A piston rod of 5.97 mm leaves a gripper cylinder through its rear wall. This part guides the rod there and holds its 6 × 1.5 O-ring. The wall is 6 mm thick and has a 12 mm H7 hole; the cylinder's 20 mm bore lies in front of it.

A 2 mm air passage enters that bore from the side, centred 1.5 mm ahead of the wall, and must stay open. When the piston is fully back, a collar on the rod stops 3.5 mm ahead of the wall. Filtered air reaches 8 bar and pushes the part outward. The rod moves 5 mm a stroke. Yearly need: 300.

Brass C360 runs well against a steel rod and turns cleanly, so one lathe part serves as both bearing and seal carrier. It presses into the wall with 0.04 mm of interference.

A flange on the pressure side, 15 mm wide and 3 mm thick, rests against the wall. Air then seats the bush and cannot push it out. The flange leaves 2.5 mm all round in the 20 mm bore, so the side passage still feeds the chamber; a flange filling the bore would cover it. Its 3 mm thickness also leaves 0.5 mm to the rod's collar.

The rod's bore is 6 mm and 9 mm long, chamfered at both ends to lead the rod in. The O-ring groove, 2 mm wide and 8.5 mm across, lies in the middle of the pressed length. There 1.8 mm of brass remains around it.

CAD program (build123d, mm):

```python
"""Rear bush."""

import math
from build123d import *

EDGE = 0.5  # chamfer on outer edges
LEAD = 0.3  # lead-in of small seats
ROD_SEAL = (6, 1.5)
GLAND = {2: (1.7, 2.6), 1.5: (1.25, 2)}  # cord: groove depth, width
ROD_D = 6
REAR_BUSH_D, REAR_BUSH_L, REAR_FLANGE_D, REAR_FLANGE_T, PRESS = 12, 6, 15, 3, 0.04
DOWN = (Align.CENTER, Align.CENTER, Align.MAX)
Z = Vector(0, 0, 1)


def on(normal, points):
    """Places on a face that looks along normal."""
    return Locations(*[Plane(origin=point, z_dir=normal) for point in points])


def bored(d, depth, lead=0):
    Cylinder(d / 2, depth, align=DOWN, mode=Mode.SUBTRACT)
    if lead:
        countersunk(d, lead)


def countersunk(d, lead, angle=45):
    Cone(d / 2, d / 2 + lead, lead / math.tan(math.radians(angle)), align=DOWN, mode=Mode.SUBTRACT)


def half_section(outside, bore=0):
    """The half section of a turned piece, from its outside as (diameter, z)."""
    with BuildSketch(Plane.XZ) as section:
        Polygon((bore / 2, outside[0][1]), *[(d / 2, z) for d, z in outside], (bore / 2, outside[-1][1]), align=None)
    return section.sketch


def barrel(d, start, end, lead=LEAD):
    """One diameter, chamfered at both ends."""
    return [(d - 2 * lead, start), (d, start + lead), (d, end - lead), (d - 2 * lead, end)]


def groove(inner, outer, start, width):
    with BuildSketch(Plane.XZ) as section:
        with Locations((inner / 2, start)):
            Rectangle((outer - inner) / 2, width, align=Align.MIN)
    revolve(section.sketch, Axis.Z, mode=Mode.SUBTRACT)


def rod_guide(start, end, seal_at):
    """The piston rod's bearing bore, with the groove of its seal."""
    depth, width = GLAND[ROD_SEAL[1]]
    with on(Z, [(0, 0, end)]):
        bored(ROD_D, end - start, LEAD)
    with on(-Z, [(0, 0, start)]):
        countersunk(ROD_D, LEAD)
    groove(ROD_D - 1, ROD_D + 2 * depth, seal_at - width / 2, width)


REAR_BUSH = [
    *barrel(REAR_FLANGE_D, -REAR_FLANGE_T, 0)[:2], (REAR_FLANGE_D, 0),
    (REAR_BUSH_D + PRESS, 0), *barrel(REAR_BUSH_D + PRESS, 0, REAR_BUSH_L, EDGE)[2:]]
REAR_SEAL_Z = REAR_BUSH_L / 2

with BuildPart() as bush:
    revolve(half_section(REAR_BUSH), Axis.Z)
    rod_guide(-REAR_FLANGE_T, REAR_BUSH_L, REAR_SEAL_Z)

result = bush.part
```
